This is the floor of a wheeled robot cabinet that mustn't tip or slide, though it isn't anchored. Any weight you add here is welcome. Datum is the middle of your part, x lengthwise.

- Surrounding plinth: 846 x 596 mm inside, corners R88, welded to your part's edge.
- Four levelling spindles, M16, at x ±378, y ±250.
- Four castors at x ±215, y ±215, each with four M8 screws on 80 x 60 mm.
- Four frame posts, 60 mm square, welded on top at x ±330, y ±170.
- Ballast on top, held by four M12 screws at x ±250, y ±100.
- A 40 mm cable grommet at x -330, y 0.

The station weighs 460 kg with its load. When the arm pulls hardest, two feet carry it all, 2,260 N each. Indoor use; 50 a year.

Since weight low down is wanted, a solid plate beats a welded frame with bracket plates. It is S235, 20 mm thick and 845.6 x 596 mm, and weighs about 78 kg. The outline is laser cut with R88 corners, and the 0.4 mm taken off the length lets the plinth's ends go on.

The thickness also gives every fastener its thread in the plate itself: 20 mm for the M16 spindles, or 1.25 diameters, and the same depth for sixteen M8 and four M12. No nuts have to be reached under the ballast.

A foot stands 93 mm from the nearest post's centre. If only a 100 mm strip carried its 2,260 N, the stress would be 2,260 × 93 / 6,667 = 32 MPa, a seventh of the 225 MPa at which S235 this thick yields. The strip would bend by 2,260 × 93³ / (3 × 210,000 × 66,667) = 0.04 mm, so the plate is stiff as well. The holes are drilled and tapped after cutting. Powder coating follows the frame's welding, with the threads masked.

CAD program (CadQuery, mm):

```python
"""Chassis plate."""

import cadquery as cq

SPINDLE_X = 378
SPINDLE_Y = 250
LONG, WIDE, CORNER, SKIN_T = 850, 600, 90, 2
CHASSIS_T = 20
BALLAST_BOLTS = (500, 470)
POST_X = 330
LEAD_HOLE = 40
CASTOR_X = 215
CASTOR_Y = 215
CASTOR_BOLTS = (80, 60)

castors = [
    (i * CASTOR_X + k * CASTOR_BOLTS[0] / 2, j * CASTOR_Y + m * CASTOR_BOLTS[1] / 2)
    for i in (-1, 1) for j in (-1, 1) for k in (-1, 1) for m in (-1, 1)
]

result = (
    cq.Workplane("XY")
    .box(LONG - 2 * SKIN_T - 0.4, WIDE - 2 * SKIN_T, CHASSIS_T, centered=(True, True, False))  # the plinth's sides lie against it
    .edges("|Z").fillet(CORNER - SKIN_T)
    .faces(">Z").workplane(origin=(0, 0, CHASSIS_T))
    .pushPoints([(-POST_X, 0)]).hole(LEAD_HOLE)  # for the pallet sensors' leads
    .faces(">Z").workplane(origin=(0, 0, CHASSIS_T))
    .rarray(2 * SPINDLE_X, 2 * SPINDLE_Y, 2, 2).hole(16)
    .faces(">Z").workplane(origin=(0, 0, CHASSIS_T))
    .pushPoints(castors).hole(8)
    .faces(">Z").workplane(origin=(0, 0, CHASSIS_T))
    .rarray(BALLAST_BOLTS[0], 200, 2, 2).hole(12)
)
```
